The user's hands rest on this surface of a console drawer, round the keys and over the electronics. Datum: rack face y = 0, centre x = 0, drawer underside z = 0.

- Top at z 14, where two lid bumpers land at x ±196, y 10.
- Drawer walls: inner faces x ±209.8, M3 screws from outside at y 32, 140, 250, z 7. The drawer's front lip begins at y 2.5.
- Keyboard: 345.5 x 137.5 mm, centred at x -19, y 169; its rim below reaches z 12.3.
- Touchpad frame: spigot 70 x 67 mm, at x -67, y 48.
- Keypad film: 35.3 x 136.3 mm, at x 181, y 168.5, lying in the surface on a plate of 46 x 153 x 1.2 mm, which is spot-welded under the deck before coating.
- USB A socket, 12.5 x 5.1 mm, facing forwards at x -171, z 7.6.
- A rear cover overlaps from y 265.
- Forearms: 100 N in all.
- Number needed: 2,000 a year.

Three large openings leave little sheet, so the edges have to carry the load. The deck is 1.2 mm DC01 steel, laser-cut, with all four sides bent down, then powder-coated.

The front flange is 13.5 mm deep. Two 50 N forearms, each 105 mm from a side, bend it with 5.25 N m. Together with the 13 mm of deck in front of the touchpad it has about 56 mm³ of section modulus, so the stress is 94 MPa, below the steel's least yield of 140 MPa. The narrowest web, between keyboard and keypad, is 9 mm.

The side flanges fit 0.35 mm inside the drawer's walls and hold three clinch nuts each, so no screw shows on top. The rear flange ends at y 267.5, under the cover. Windows are 0.5 to 1 mm larger than what sits in them.

The USB window's top edge is only 1.3 mm from the front bend, and 1.2 mm sheet wants at least 2.4 mm there, or bending pulls the edge out of shape. This window, 13.5 x 5.8 mm, is therefore cut after bending, not in the flat blank, and before coating. That costs a second laser set-up for each deck. The model below leaves out the keypad's plate, which is a piece of its own.

CAD program (FreeCAD, mm):

```python
"""Deck."""

import math

import FreeCAD as App
import Part
from FreeCAD import Vector

SIDES = (-1, 1)
T = 1.2
T_RAIL = 2
BEND_R = 1
SET = T + BEND_R
SLIP, NEST, GAP = 0.3, 0.35, 0.5  # before coating: flange by flange, box in box, at corners and seams
CLINCH_HOLE = 4.2
RAIL_X = 222.5
RAIL_IN = RAIL_X - T_RAIL
SLIDE_DEEP = 9.5
LIP = 8
PAN_X = RAIL_IN - SLIDE_DEEP
PAN_IN = PAN_X - T
DECK_Z, DECK_FRONT, DECK_BACK, DECK_SCREW_Y, DECK_SCREW_Z = 14, 1, 267.5, (32, 140, 250), 7
BAY_FRONT = 265
KEYBOARD_AT, KEYBOARD_WINDOW = (-19, 169), (346, 138)
TOUCH_AT = (-67, 48)
TOUCH_WINDOW = (71, 68)
KEYPAD_AT = (181, 168.5)
KEYPAD_FILM = (36, 137)
USB_X = -171
USB_CUT = (13.5, 5.8)  # cut after bending: its top edge is only 1.3 from the front bend
USB_Z = 7.6

X, Y, Z = Vector(1, 0, 0), Vector(0, 1, 0), Vector(0, 0, 1)


def flange(origin, along, edge, out, leg):
    """The profile of a square bend and its leg. The sheet runs `out` (-1 or 1) to the outside at `edge`, the leg hangs down."""
    middle, bend_z = edge - out * SET, DECK_Z - SET
    k = math.sqrt(0.5)

    def point(u, z):
        return origin + along * u + Z * z

    outer_top = point(middle, DECK_Z)
    outer_mid = point(middle + out * SET * k, bend_z + SET * k)
    outer_end = point(edge, bend_z)
    leg_outer = point(edge, DECK_Z - leg)
    leg_inner = point(edge - out * T, DECK_Z - leg)
    inner_end = point(edge - out * T, bend_z)
    inner_mid = point(middle + out * BEND_R * k, bend_z + BEND_R * k)
    inner_top = point(middle, DECK_Z - T)
    return Part.Face(Part.Wire([
        Part.Arc(outer_top, outer_mid, outer_end).toShape(),
        Part.makeLine(outer_end, leg_outer),
        Part.makeLine(leg_outer, leg_inner),
        Part.makeLine(leg_inner, inner_end),
        Part.Arc(inner_end, inner_mid, inner_top).toShape(),
        Part.makeLine(inner_top, outer_top),
    ]))


def rounded_box(size, corner, axis, r):
    """A box with its edges along `axis` rounded."""
    box = Part.makeBox(*size, corner)
    edges = [e for e in box.Edges if abs(e.tangentAt(e.FirstParameter).dot(axis)) > 0.99]
    return box.makeFillet(r, edges)


side = PAN_IN - NEST
flat_x = side - SET
side_front = DECK_FRONT + SET + GAP

deck = Part.makeBox(
    2 * flat_x, DECK_BACK - DECK_FRONT - 2 * SET, T, Vector(-flat_x, DECK_FRONT + SET, DECK_Z - T)
)
end_x = flat_x - GAP
flanges = [
    flange(X * -end_x, Y, DECK_BACK, 1, LIP).extrude(X * (2 * end_x)),
    flange(X * -end_x, Y, DECK_FRONT, -1, DECK_Z - GAP).extrude(X * (2 * end_x)),
]
for s in SIDES:
    flanges.append(
        flange(Y * side_front, X, s * side, s, DECK_Z - SET - SLIP).extrude(Y * (BAY_FRONT - side_front))
    )
deck = deck.multiFuse(flanges).removeSplitter()

for (x, y), (w, h), r in (
    (KEYBOARD_AT, KEYBOARD_WINDOW, 2.5),
    (TOUCH_AT, TOUCH_WINDOW, 3),
    (KEYPAD_AT, KEYPAD_FILM, 0.6),
):
    deck = deck.cut(rounded_box((w, h, T), Vector(x - w / 2, y - h / 2, DECK_Z - T), Z, r))

deck = deck.cut(
    rounded_box(
        (USB_CUT[0], T, USB_CUT[1]),
        Vector(USB_X - USB_CUT[0] / 2, DECK_FRONT, USB_Z - USB_CUT[1] / 2),
        Y,
        0.6,
    )
)

for y in DECK_SCREW_Y:
    deck = deck.cut(Part.makeCylinder(CLINCH_HOLE / 2, 2 * PAN_X, Vector(-PAN_X, y, DECK_SCREW_Z), X))

result = deck
Part.show(result)
```
